M3 x 8 pan head screws, heads 5.6 x 2.4, queue on a vibrating track, hanging by their heads in a 3.4 mm slot. A small slider must take exactly one, carry it 20 mm sideways and present it to an air jet that blows it on, away from the track.

Datum: the track's centreline and top surface; y is the slider's way. It runs in a channel 5.8 wide, from y -30 to 38 with its 20 mm stroke included, with a floor at z -13 and a cover at z 6. The track's opening in the channel wall is 11 wide. An air cylinder's M3 rod comes in from -y at z -4 and pushes with up to 17 N. An M4 stop screw, also at z -4, reaches 4 mm into the channel from its +y end and ends the stroke: the slider's front face meets it at y 34.

While the slider is away, the queue must wait. It makes a stroke for every screw, over a million a year. Build 30 a year.

One screw only: so the slider is 5.5 thick, no more than one head. The next screw stays outside.

The slot runs right through, 3.4 wide and flared to 4.4 where screws enter, so the jet can blow the screw out at the far side. The heads' seat is 0.4 below the track, since a step up would stop them. The slot's floor is at z -10, 1.6 below the screw's tip. Above the seat, 7 mm of width clears the head.

The body reaches from y -26 to 14. Moved by 20, its rear part still covers the track's opening from y -6 on and holds back the queue. It leaves 4 mm free at each end of the channel; at the +y end the stop screw spans them and meets the plain front face.

It has 0.15 mm of play on each side, 0.1 below and 0.2 above. Constant sliding asks for pre-hardened 42CrMo4, milled. The rod's M3 thread is 8 deep.

The model, in CadQuery:

```python
"""Shuttle: the slider. The track's centreline is y 0 and its top z 204; the slider's middle is at x -114, and screws come in from +x."""

import cadquery as cq

PITCH = {3: 0.5, 4: 0.7, 5: 0.8, 6: 1, 8: 1.25, 12: 1.75}
CORE = {3: 2.5, 4: 3.3, 5: 4.2, 6: 5, 8: 6.8, 12: 10.2}
GROOVE_W = 3.4
GROOVE_DEPTH = 10
GROOVE_FLARE = (4.4, 2)
HEAD_WAY = 6.5
TRACK_Z1 = 204
SHUTTLE_STEP = -0.4
GATE_Z1 = 210
SHUTTLE_X = -114
SHUTTLE_T = 5.5
SHUTTLE_Y = (-26, 14)
SHUTTLE_Z = 191
SHUTTLE_ROD_Z = 200


def about(size, middle=0):
    return middle - size / 2, middle + size / 2


def block(xs, ys, zs):
    """A block between two values of x, y and z."""
    size = [max(v) - min(v) for v in (xs, ys, zs)]
    return cq.Workplane("XY", origin=(min(xs), min(ys), min(zs))).box(*size, centered=False)


def tapped(size, depth, origin):
    """A blind thread along +y, drilled three pitches deeper."""
    core = CORE[size]
    drilled = depth + 3 * PITCH[size]
    return (
        cq.Workplane("XY", origin=origin)
        .polyline([
            (0, 0),
            (size / 2, 0),
            (size / 2, depth),
            (core / 2, depth),
            (core / 2, drilled),
            (0, drilled + 0.3 * core),
        ])
        .close()
        .revolve(360, (0, 0), (0, 1))
    )


def screw_groove(x0, x1):
    """The groove in which screws hang by their heads; it is flared at x1, where they come in."""
    (flare, length), w = GROOVE_FLARE, GROOVE_W / 2
    half = [(x0, w), (x1 - length, w), (x1, flare / 2)]
    return (
        cq.Workplane("XY", origin=(0, 0, TRACK_Z1 - GROOVE_DEPTH))
        .polyline(half + [(x, -y) for x, y in half[::-1]])
        .close()
        .extrude(2 * GROOVE_DEPTH)
    )


shuttle = (
    block(about(SHUTTLE_T, SHUTTLE_X), SHUTTLE_Y, (SHUTTLE_Z + 0.1, GATE_Z1 - 0.2))
    .cut(screw_groove(*about(SHUTTLE_T, SHUTTLE_X)))
    .cut(block(about(SHUTTLE_T, SHUTTLE_X), about(HEAD_WAY + 0.5), (TRACK_Z1 + SHUTTLE_STEP, GATE_Z1)))
    .cut(tapped(3, 8, (SHUTTLE_X, SHUTTLE_Y[0], SHUTTLE_ROD_Z)))
)

result = shuttle
```
